- Closes the rear end of an air hammer's cylinder and forms the upper stop and seat for its valve ring.
- Datum: the cylinder's shoulder. From it rises a spigot, 39.94 mm diameter with a 34 mm bore, ending at 27 mm with a 0.8 mm chamfer outside.
- Eight 6 mm holes through the spigot's wall, centred at 9 mm, must get air from the valve.
- Valve ring: 60 mm outside, 40 mm bore, 5 mm thick. It needs exactly 1 mm of travel off the shoulder, and strikes the plate about 26 times a second.
- Above: a flat ceiling at 36.4 mm. Between it and the plate sits a disc spring, 50 x 25.4 mm, 3.4 mm high as fitted, pressing with 10 kN on its inner edge. The plate has to centre it.
- All round: a 64 mm bore, through which live air at 6.3 bar comes down to the ring.
- 3,000 a year.

The plate is a cup upside down over the spigot. Its floor rests on the spigot's end, and its rim hangs 21 mm lower, at 6 mm above the shoulder, which gives the 5 mm ring its 1 mm of travel. Grinding the rim's seat sets that distance.

The seat is a narrow band, 56 to 60 mm. Inside it a tapered room, 6.5 mm high, surrounds the eight holes. Above that a 40.1 mm bore centres the plate on the spigot over 14.5 mm.

Ceiling and spring leave 6 mm for the top. Shear round the spigot's bore is 10,000 / (π x 34 x 6) = 16 MPa. Bending governs, as the spring presses inside that bore: for a plate resting freely on its edge, the moment is 10,000 / (2π) x (0.65 x ln(34 / 25.4) + 0.175 x (1 - (25.4 / 34)²)) = 425 N mm per mm, and the stress 6 x 425 / 6² = 71 MPa, far below the steel's yield. A 24.6 mm boss, 2.5 mm high, centres the spring and stays clear of the ceiling.

Above the rim the outside narrows to 50 mm, leaving 7 mm all round for the incoming air.

The ring's hammering asks for a hard seat on a tough core: 16MnCr5, turned from bar, case-hardened and ground.

The model, in CadQuery:

```python
"""Valve plate. Z = 0 is the rim's seat, 6 mm above the cylinder's shoulder."""

import cadquery as cq

CYLINDER_L = 306
SEAT_Z = 279
RING_D = 60
RING_T = 5
VALVE_TRAVEL = 1
PLATE_BORE, PLATE_ROOM_D, PLATE_ROOM_TOP_D, PLATE_ROOM_H, PLATE_T = 40.1, 56, 49, 6.5, 6
PLATE_D, PLATE_RIM_H, PLATE_FLARE_H, PLATE_CORNER_R = 50, 5, 12, 0.8
PLATE_BOSS_D, PLATE_BOSS_H, PLATE_BOSS_R = 24.6, 2.5, 0.5  # centres the disc spring
PLATE_DEPTH = CYLINDER_L - SEAT_Z - RING_T - VALVE_TRAVEL
PLATE_TOP = PLATE_DEPTH + PLATE_T


def outline(corners):
    """A face through corners (x, y), or (x, y, radius) where they are rounded."""
    points = [corner[:2] for corner in corners]
    sketch = cq.Sketch().polygon([*points, points[0]])
    for x, y, radius in (corner for corner in corners if len(corner) == 3):
        sketch = sketch.reset().vertices(cq.selectors.NearestToPointSelector((x, y, 0))).fillet(radius)
    return sketch.reset()


def plate_inside():
    """From the seat: the air room round the feed holes, and the register on the spigot."""
    return [(PLATE_ROOM_D, 0), (PLATE_ROOM_TOP_D, PLATE_ROOM_H, PLATE_CORNER_R), (PLATE_BORE, PLATE_ROOM_H), (PLATE_BORE, PLATE_DEPTH, PLATE_CORNER_R)]


def plate_back():
    """From the boss down to the rim."""
    return [(PLATE_BOSS_D, PLATE_TOP + PLATE_BOSS_H), (PLATE_BOSS_D, PLATE_TOP, PLATE_BOSS_R), (PLATE_D - 2, PLATE_TOP), (PLATE_D, PLATE_TOP - 1),
            (PLATE_D, PLATE_FLARE_H), (RING_D, PLATE_RIM_H)]


profile = [(0, PLATE_TOP + PLATE_BOSS_H), *plate_back(), (RING_D, 0), *plate_inside(), (0, PLATE_DEPTH)]

result = (
    cq.Workplane("XZ")
    .placeSketch(outline([(d / 2, *rest) for d, *rest in profile]))
    .revolve(360, (0, 0, 0), (0, 1, 0))
)
```
